Here's the plate that joins a leg of the frame to the hull's deck on a survey catamaran. Use the hull's centreline as datum, inboard negative. Two M6 hand knobs, 32 mm across, screw down into the deck at -25 and +25 mm. The leg is a box section 50 mm wide and 30 mm deep that comes down at 45 degrees from inboard and is welded on; its axis meets the plate's top at -59 mm. The hull pushes up with 250 N on its centreline when the boat stands ashore. The deck is flat and fairly soft, and the boat is taken apart often, in salt water and sand. Quantity: four a boat, 48 a year.

The leg lands beside the hull's centreline, so the plate works as a short lever. The leg's outer face meets it at -38 mm, which makes 250 N × 38 mm = 9.5 N m. With 62 mm of width and 7.94 mm of thickness that is about 15 MPa, and the plate stays flat on a soft deck.

5052-H32 plate is laser-cut, drilled and tumbled, then coated after welding. It welds well and resists salt.

The width is the leg's 50 mm plus 6 mm each side for the weld. Cut at 45 degrees the leg covers 42 mm of length, from -80 to -38 mm, so the plate starts at -83 mm. It runs to +52 mm, past the outer knob's rim. The knob holes are 6.6 mm, which lets a leg find its place by hand. Corners are rounded to 5 mm.

The part in CadQuery (millimetres):

```python
"""Leg foot. y runs outboard from the boat's middle, so the hull's centreline is at y = 400; z = 0 is the underside, on the deck."""

import cadquery as cq

THICK = 7.94
CLEAR = {3: 3.4, 4: 4.5, 5: 5.5, 6: 6.6, 8: 9}  # clearance holes
HULL_Y = 400
FOOT_KNOB_Y = 25
FOOT_WIDTH, FOOT_Y = 62, (317, 452)
SIDES = (-1, 1)  # inboard, outboard


result = (
    cq.Workplane("XY", origin=(0, sum(FOOT_Y) / 2, 0))
    .rect(FOOT_WIDTH, FOOT_Y[1] - FOOT_Y[0])
    .extrude(THICK)
    .edges("|Z")
    .fillet(5)
    .cut(
        cq.Workplane("XY")
        .pushPoints([(0, HULL_Y + s * FOOT_KNOB_Y) for s in SIDES])
        .circle(CLEAR[6] / 2)
        .extrude(THICK)
    )
)
```
